This lid of a folding drone arm must also click it open and folded, letting go at about 0.1 N m. In mm from the pivot axis, u along the arm, z up from the floor, the lower arm's rim (z 29) is 17.6 wide at the pivot, narrows from there by 2.3° a side, and ends in a 29.5 circle round the rotor axis at u 49.5; its 9 hub rises to z 32 beside four 0.9 wires, held at u 23.5 in a comb open at z 29, and 1.4 screws rise at u 23.5 (boss top z 25.3) and u 55.5, ±10.8 across. The drive's carrier (top z 29) must be held down beside its motor at u 38.4, whose pinion reaches z 34; a 19.3 gear (top z 31.8) sends a 5 hub up to the propeller at z 45. Above the pivot a fixed track at z 32.2, radius 8.7 to 9.4, has two notches 0.55 deep with 45° flanks, 124° apart. Yearly need: 200,000.

The click needs a spring, and the flat roof near the pivot can be one. Two slots free a finger 12.8 mm long, 8 wide and 1.4 thick, rooted at u 21. Its bump stands 1.0 mm above the arm's top: that gives 0.25 mm of preload in a notch and 0.8 mm of dip between notches. In ABS that takes about 6 N at 1.2 % strain. With 45° flanks and friction of 0.3 the arm lets go at 6 x 1.86 x 9.1 = 102 N mm.

The roof beside the finger is as thick; the rest is 0.92 mm. The thick roof widens with the arm toward the pivot and runs 0.4 mm into the side walls. A plain rectangle, 7.3 mm to each side, would stop short of them from u 8.2 to 13.4 and leave a groove there on each side, up to 0.2 mm wide and 0.5 mm deep, too thin for the mould's steel. A half ball of 14.75 mm radius clears gear and pinion and ends in a neck at z 44.5, bored 6.2 mm for the hub. Round the pivot the roof is open for the arm's hub, with a curved slot for the wires. Posts for the three screws hang from the roof, with two ribs that press the carrier down and one that closes the wires' comb; all mould with a straight pull.

The part in FreeCAD (millimetres):

```python
"""Arm cover A."""

import math
import FreeCAD as App
import Part
from FreeCAD import Vector

WALL = 0.92  # shells and arms: nowhere under 0.9, square to a drafted face
DRAFT = 1.5  # walls
RIB_DRAFT = 0.6  # ribs, posts and bores
EDGE_R = 0.9
POD_SCREW = (1.4, 6, 2.7, 1.16)
PILOT_D = 1.1
POST_D = 3.1
SEAT_T = 1.1
ARM_L = 49.5  # pivot to rotor
ARM_SEAM_Z = 29
ARM_TOP_Z = 32
SEAM_Z = 32.2  # the fixed track above the pivot
HUB_D = 9.2
FINGER_U, FINGER_W, FINGER_T, FINGER_GAP = (8.2, 21), 8, 1.4, 1  # detent spring in the arm cover
BUMP_U, BUMP_W, BUMP_FLANK, NOTCH_H = (8.4, 9.8), 1.6, 45, 0.55  # lets go at about 0.1 N m, 2 N at the pod
FINGER_PRELOAD = 0.25  # the finger is drawn free: in its notch it is bent down so far, and presses the arm down
BUMP_H = SEAM_Z - ARM_TOP_Z + NOTCH_H + FINGER_PRELOAD
WIRE_SLOT_R, WIRE_SLOT_SPAN = 7.5, (92, 175)
ROOT_R, ARM_TAPER = 8.8, 2.3
POD_R = 14.75
ARM_SCREW_U, ARM_SEAT_Z = 23.5, 24.2
HOLD_DOWN_V = 3.4  # inner ends of the cover's ribs on the carrier
PIP_D = 1.4
PIP_H = 0.3
PIP_U = 29
POD_SCREWS = [(ARM_L + 6, side * 10.8) for side in (1, -1)]
NECK_D, NECK_Z, NECK_BORE = 8.6, 44.5, 6.2
MODULE = 0.3
PINION_TEETH = 11
GEAR_TEETH = 63
CENTRES = MODULE * (PINION_TEETH + GEAR_TEETH) / 2
MOTOR_U = ARM_L - CENTRES
MOTOR_Z = ARM_SEAM_Z - WALL
POD_SEAT_Z = MOTOR_Z - SEAT_T


def tan(angle):
    return math.tan(math.radians(angle))


def polar(r, angle):
    return r * math.cos(math.radians(angle)), r * math.sin(math.radians(angle))


def outline(points):
    return Part.Face(Part.makePolygon(points + points[:1]))


def post(at, d, free_z, root_z, angle=RIB_DRAFT):
    """A round post or core pin, d across at its free end."""
    high = abs(root_z - free_z)
    return Part.makeCone(d / 2, d / 2 + high * tan(angle), high, Vector(*at, free_z), Vector(0, 0, root_z - free_z))


def rib(a, b, free_z, root_z, t=WALL):
    """A straight rib from a to b, t thick at its free edge."""
    way = (Vector(*b, 0) - Vector(*a, 0)).normalize()
    sections = []
    for z in (free_z, root_z):
        grow = abs(z - free_z) * tan(RIB_DRAFT)
        along, across = way * grow, Vector(-way.y, way.x, 0) * (t / 2 + grow)
        p, q = Vector(*a, z) - along, Vector(*b, z) + along
        sections.append(Part.makePolygon([p - across, q - across, q + across, p + across, p - across]))
    return Part.makeLoft(sections, True, True)


def pin(at, d, z0, z1):
    return Part.makeCylinder(d / 2, z1 - z0, Vector(*at, z0))


def slot_wire(a, b, w, z):
    a, b = Vector(a[0], a[1], z), Vector(b[0], b[1], z)
    along = (b - a).normalize() * (w / 2)
    across = Vector(-along.y, along.x, 0)
    return Part.Wire([
        Part.LineSegment(a - across, b - across).toShape(),
        Part.Arc(b - across, b + along, b + across).toShape(),
        Part.LineSegment(b + across, a + across).toShape(),
        Part.Arc(a + across, a - along, a - across).toShape(),
    ])


def arm_half_width(u):
    return ROOT_R / math.cos(math.radians(ARM_TAPER)) - u * tan(ARM_TAPER)


def ridge(u0, u1, z, high):
    """A ridge along u with sloping flanks and a blunt top."""
    foot = BUMP_W / 2 + (high + 0.2) / tan(BUMP_FLANK)
    points = [(-foot, z - 0.2), (foot, z - 0.2), (BUMP_W / 2, z + high), (-BUMP_W / 2, z + high)]
    return outline([Vector(u0, y, h) for y, h in points]).extrude(Vector(u1 - u0, 0, 0))


def beam_wire(r, z):
    end = MOTOR_U + 4
    u, v = polar(r, 90 - ARM_TAPER)
    w = r / math.cos(math.radians(ARM_TAPER)) - end * tan(ARM_TAPER)
    return Part.Wire([
        Part.Arc(Vector(u, -v, z), Vector(-r, 0, z), Vector(u, v, z)).toShape(),
        Part.LineSegment(Vector(u, v, z), Vector(end, w, z)).toShape(),
        Part.LineSegment(Vector(end, w, z), Vector(end, -w, z)).toShape(),
        Part.LineSegment(Vector(end, -w, z), Vector(u, -v, z)).toShape(),
    ])


def beam(wall, z):
    """Half of the arm, from its seam to z: round root, tapering sides that end inside the pod."""
    r = ROOT_R - wall
    far_r = r - abs(z - ARM_SEAM_Z) * tan(DRAFT)
    part = Part.makeLoft([beam_wire(r, ARM_SEAM_Z), beam_wire(far_r, z)], True, True)
    if EDGE_R > wall:
        part = part.makeFillet(EDGE_R - wall, [e for e in part.Edges if abs(e.CenterOfMass.z - z) < 0.01])
    return part


def pod_half(wall):
    return Part.makeSphere(POD_R - wall, Vector(ARM_L, 0, ARM_SEAM_Z), Vector(0, 0, 1), 0, 90, 360)


def pod_boss(at, d, free_z, root_z):
    """A boss in the pod, joined to the wall along its whole height."""
    out = Vector(*at, 0) + (Vector(*at, 0) - Vector(ARM_L, 0, 0)).normalize() * 3
    root_d = d + 2 * abs(root_z - free_z) * tan(RIB_DRAFT)
    return Part.makeLoft([slot_wire(at, out, d, free_z), slot_wire(at, out, root_d, root_z)], True, True)


def cover_body(wall):
    part = beam(wall, ARM_TOP_Z - wall).fuse(pod_half(wall)).removeSplitter()
    if not wall:
        part = part.fuse(post((ARM_L, 0), NECK_D, NECK_Z, NECK_Z - 3, 20)).removeSplitter()
    return part


def cover_skin():
    return cover_body(0).fuse(ridge(*BUMP_U, ARM_TOP_Z, BUMP_H)).removeSplitter()


def arm_cover():
    seat = ARM_SEAT_Z + SEAT_T
    room = cover_body(WALL)
    for at in POD_SCREWS:
        room = room.cut(pod_boss(at, POST_D, ARM_SEAM_Z, NECK_Z))
    for side in (1, -1):
        room = room.cut(rib((MOTOR_U, side * HOLD_DOWN_V), (MOTOR_U, side * POD_R), ARM_SEAM_Z, NECK_Z))  # clamp the carrier's motor end on its ledges

    cover = cover_skin().cut(room)
    cover = cover.fuse(post((ARM_SCREW_U, 0), POST_D, seat, ARM_TOP_Z - WALL / 2))
    half = arm_half_width(ARM_SCREW_U) - WALL / 2 - 0.1
    (u0, v0), (u1, v1) = [(u, arm_half_width(u) - WALL / 2 - 0.1) for u in (FINGER_U[0], ARM_SCREW_U + 2.5)]
    z = ARM_TOP_Z - FINGER_T
    thick = outline([Vector(u0, -v0, z), Vector(u1, -v1, z), Vector(u1, v1, z), Vector(u0, v0, z)])
    cover = cover.fuse(thick.extrude(Vector(0, 0, FINGER_T - WALL / 2)))  # thickens the finger and the webs beside it, out into the tapering walls
    cover = cover.fuse(rib((ARM_SCREW_U, 1), (ARM_SCREW_U, half), ARM_SEAM_Z + 0.1, ARM_TOP_Z - WALL / 2))  # closes the lower arm's comb, clear of the wires
    cover = cover.removeSplitter()

    z = ARM_SEAM_Z + 1
    wire_slot = Part.makeCylinder(WIRE_SLOT_R, 4, Vector(0, 0, z), Vector(0, 0, 1), WIRE_SLOT_SPAN[1] - WIRE_SLOT_SPAN[0])
    wire_slot.rotate(Vector(0, 0, 0), Vector(0, 0, 1), WIRE_SLOT_SPAN[0])
    v = (FINGER_W + FINGER_GAP) / 2
    openings = [pin((0, 0), HUB_D, z, z + 4), wire_slot, Part.makeBox(FINGER_U[0], 2 * v, 4, Vector(0, -v, z))]
    for side in (1, -1):
        gap = slot_wire((FINGER_GAP / 2, side * v), (FINGER_U[1] - FINGER_GAP / 2, side * v), FINGER_GAP, z)
        openings.append(Part.Face(gap).extrude(Vector(0, 0, 4)))
    bores = [pin((ARM_L, 0), NECK_BORE, NECK_Z - 5, NECK_Z), pin((ARM_SCREW_U, 0), PILOT_D, seat, ARM_TOP_Z - WALL),
             *[pin(at, PILOT_D, ARM_SEAM_Z, POD_SEAT_Z + POD_SCREW[1] + 0.7) for at in POD_SCREWS]]
    for tool in openings + bores:
        cover = cover.cut(tool)
    return cover.removeSplitter()


pip = post((PIP_U, 0), PIP_D, ARM_TOP_Z + PIP_H, ARM_TOP_Z - 0.6, 10)

result = arm_cover().fuse(pip).removeSplitter()
Part.show(result)
```
